- The live core of a robot's welding torch: it leads current, shielding gas and the wire's liner from the torch body to the tip.
- Current: 300 A at 60% duty, which heats like 232 A steady.
- Datum: its upper end, on the torch body's axis.
- Torch body: bore 12.1 mm, entered by 8 mm, with an O-ring against the end face.
- A brass collar is soldered on from 8 to 18 mm below the datum, and a nut with its grip reaches down to 28 mm.
- Lower end: 163 mm down and 63 mm to one side, pointing 35° off the axis. A brass end piece with a 12 mm socket is swaged over the last 11 mm.
- The coiled liner inside is 4 mm across; gas flows round it.
- An insulating sleeve and a steel jacket, 16 mm outside, cover the neck between the fittings.
- 1,000 a year.

One copper tube can do all three jobs. With 12 mm outside and a 2.5 mm wall it has π/4 × (12² − 7²) = 75 mm² of copper, so 232 A gives 3.1 A/mm². The 7 mm bore leaves π/4 × (7² − 4²) = 26 mm² for gas round the liner.

The end's place and angle leave the bend's radius open. I take 80 mm, five times the jacket's diameter, which is gentle for the tubes and lets the wire slide through its liner. The straight above the bend is then 48 mm, well past the nut's grip, and the one below is 84 mm, with ample room for the end piece.

The steel jacket could not be pushed round a finished bend. Nor can the nut with its grip pass the bend, or the collar at the other end. So the nut goes on first, then sleeve and jacket, all while the tube is straight, and the three tubes are bent as one.

The model, in CadQuery:

```python
"""Torch neck. Z runs up the torch body's axis, and the origin lies 96 mm above the neck's upper end."""

import math

import cadquery as cq

NECK_START = -96
NECK_STRAIGHT = 48
NECK_BEND = 80
NECK_ANGLE = 35
NECK_TAIL = 84
CONDUCTOR_D = 12
CONDUCTOR_WALL = 2.5
outside = CONDUCTOR_D
bore = CONDUCTOR_D - 2 * CONDUCTOR_WALL
top = NECK_START


def bend_point(angle):
    a = math.radians(angle)
    return (
        NECK_BEND * (math.cos(a) - 1),
        NECK_START - NECK_STRAIGHT - NECK_BEND * math.sin(a),
    )


bend_end = bend_point(NECK_ANGLE)
tip = (
    bend_end[0] - NECK_TAIL * math.sin(math.radians(NECK_ANGLE)),
    bend_end[1] - NECK_TAIL * math.cos(math.radians(NECK_ANGLE)),
)

path = (
    cq.Workplane("XZ")
    .moveTo(0, top)
    .lineTo(0, NECK_START - NECK_STRAIGHT)
    .threePointArc(bend_point(NECK_ANGLE / 2), bend_end)
    .lineTo(*tip)
)

result = (
    cq.Workplane("XY")
    .workplane(offset=top)
    .circle(outside / 2)
    .circle(bore / 2)
    .sweep(path)
)
```
